This piece joins a mower's cutter to the engine's crankshaft, 3,200 rpm and 12.5 Nm at peak. Heights are upward from the cutter's top face. The shaft, 22.2 mm in diameter with a 4.76 mm square key, ends at 33.5 mm, and the key starts at 39.5 mm. A belt pulley's lower face, at 77.5 mm, is the stop. A fixed cover at 63 to 65.5 mm has a 46 mm hole round the shaft. The cutter is a 6 mm bar, 64 mm wide, with two M8 bolts on a 64 mm circle. A pilot of 27.96 mm diameter comes up through it by 8 mm and must centre it; a bolt through the pilot into the shaft clamps the stack. 300 a year, in wet grass.

The cutter must run true, so its seat, the 28 mm bore for the pilot and the 22.2 mm bore for the shaft are turned in one set-up. C45 bar suits the key and the threads.

The hub is 77.5 mm long, from cutter to pulley. Its 40 mm shank passes the cover with 3 mm all round and leaves 6.5 mm of wall over the keyway. The 22.2 mm bore holds 44 mm of shaft. At 12.5 Nm the key carries 1,130 N over 38 mm, about 12 MPa on its side. Below, a flange 80 mm in diameter and 12 mm thick gives the cutter a broad seat and takes two M8 threads. A 3 mm radius joins it to the shank, where a blade's blow would bend it. The keyway is broached after turning, and the hub is zinc plated.

CAD program (CadQuery, mm):

```python
"""Blade hub."""

import cadquery as cq

CUT = 130
DECK_Z = CUT + 85
BLADE_T = 4
BLADE_PLAY = 0.5
BLADE_STEP = 6
CARRIER_T = 6
CARRIER_Z = BLADE_STEP + BLADE_T + BLADE_PLAY
PAD_H = 45
PAD_Z = DECK_Z + PAD_H
CRANK_D = 22.2
CRANK_KEY = 4.76
BELT_Z = -26
PULLEY_W = 20
PULLEY_HUB = 40
BLADE_HUB_FLANGE, BLADE_HUB_T, BLADE_HUB_KEYED, BLADE_HUB_RELIEF, BLADE_BOLTS = 80, 12, 60, 28, 64
BLADE_HUB_L = PAD_Z + BELT_Z - PULLEY_W / 2 - CUT - CARRIER_Z - CARRIER_T


def bore_profile(bore, length, start=0.0):
    """From the far end back to the start, with a lead-in at each mouth."""
    return [(bore / 2 + 0.5, start + length), (bore / 2, start + length - 0.5), (bore / 2, start + 0.5), (bore / 2 + 0.5, start)]


def blade_hub_profile():
    r, flange = PULLEY_HUB / 2, BLADE_HUB_FLANGE / 2
    return (
        cq.Workplane("XZ")
        .moveTo(flange - 1, 0)
        .lineTo(flange, 1)
        .lineTo(flange, BLADE_HUB_T - 1)
        .lineTo(flange - 1, BLADE_HUB_T)
        .lineTo(r + 3, BLADE_HUB_T)
        .tangentArcPoint((r, BLADE_HUB_T + 3), relative=False)
        .lineTo(r, BLADE_HUB_L - 1)
        .lineTo(r - 1, BLADE_HUB_L)
    )


step = BLADE_HUB_L - BLADE_HUB_KEYED
reach = (CRANK_D + CRANK_KEY) / 2

hub = (
    blade_hub_profile()
    .polyline(
        [*bore_profile(CRANK_D, BLADE_HUB_KEYED, step), (BLADE_HUB_RELIEF / 2, step), (BLADE_HUB_RELIEF / 2, 0)],
        includeCurrent=True,
    )
    .close()
    .revolve(360, (0, 0, 0), (0, 1, 0))
)

# the keyway toward +x
hub = hub.cut(cq.Workplane("XY").center(reach / 2, 0).rect(reach, CRANK_KEY).extrude(BLADE_HUB_L))

hub = hub.cut(
    cq.Workplane("XY")
    .pushPoints([(BLADE_BOLTS / 2, 0), (-BLADE_BOLTS / 2, 0)])
    .circle(4)  # M8
    .extrude(BLADE_HUB_T)
)

result = hub
```
